- Front support of a lift that raises a filter cartridge in its bay. 240 a year, three per collector.
- Datum: x from the bay's middle, y from its centre toward the door, z from its lower edge.
- Seats on the side walls: faces at x = ±349, each with a 2 mm shim. M8 bolts pass at y = 260 and 300, z = 139, through level slots.
- The lift must be adjustable 3 mm up and down.
- Two lift rails, 5 x 36 mm, end at x = ±192, y = 340.
- Handle arms at x = ±186: lowered, they rest on the bracket at z = 157; raised, their heels stop against it at y = 340, z = 139.
- It enters by a doorway 700 wide. A screen slides out below, up to z = 113.
- Load: a soaked cartridge of 64 kg, drawn out until its centre is 330 mm beyond the bracket. The rails' rear fixing is 700 mm behind.
- Oil mist; the arms rub.

The bracket spans the bay, carries the rails and stops the handle both ways. I fold it as a U from one strip of 5 mm S235, so crossbar and ears need no joint. It is zinc plated with the lift's frame, as paint would wear off under the arms.

It is 694 mm wide. That fits between the shims and passes the doorway with 3 mm a side. The crossbar is 36 mm high, like the rails that are welded to its back, and leaves 8 mm above the screen.

With the cartridge drawn out, the front takes 628 x (700 + 330) / 700 = 924 N. Half of that acts 161 mm from each ear: 462 x 161 / 1,080 mm³ = 69 N/mm². The arms also pry against the rails, 6 mm further out, which adds about 9.

The ears reach 95 mm back from the crossbar's rear face and take two bolts each, 40 mm apart, which clamp them against tipping. Their slots are upright, 9 x 15 mm, and give the 3 mm of height either way. They cross the seats' level slots, which take up welding error fore and aft.

The model, in OpenSCAD:

```openscad
// Front bracket. Spans the bay behind the door, carries the rails and stops the handle at both ends of its swing.
// The origin is the middle of the crossbar's rear face: x = 0, y = 340, z = 139 in the bay.

$fn = 96;

SHEET = 3;
PLATE = 5;
M8_CLEAR = 9;
POST = 50;
BAY_W = 800;
IN_X = BAY_W / 2 - SHEET;
BRACKET_H = 36;
LIFT_SET = 3;
BRACKET_EAR = 95;
LIFT_BOLTS = [-40, -80];
eps = 0.01;

// A block from bottom to top, with its two top corners rounded.
module arch(half_w, bottom, top, r) {
    hull() {
        for (x = [r - half_w, half_w - r])
            translate([x, top - r]) circle(r);
        translate([-half_w, bottom]) square([2 * half_w, 1]);
    }
}

// The section of the bent sheet. The inner radius is the sheet's thickness t.
module bent(half_w, bottom, top, t) {
    difference() {
        arch(half_w, bottom, top, 2 * t);
        arch(half_w - t, bottom - eps, top - t, t);
    }
}

module slot(length, d) {
    hull()
        for (y = [-length / 2, length / 2])
            translate([0, y]) circle(d = d);
}

difference() {
    linear_extrude(BRACKET_H, center = true)
        bent(IN_X - POST, -BRACKET_EAR, PLATE, PLATE);
    rotate([90, 0, 90])
        linear_extrude(2 * IN_X, center = true)
            for (y = LIFT_BOLTS)
                translate([y, 0]) slot(2 * LIFT_SET, M8_CLEAR);
}
```
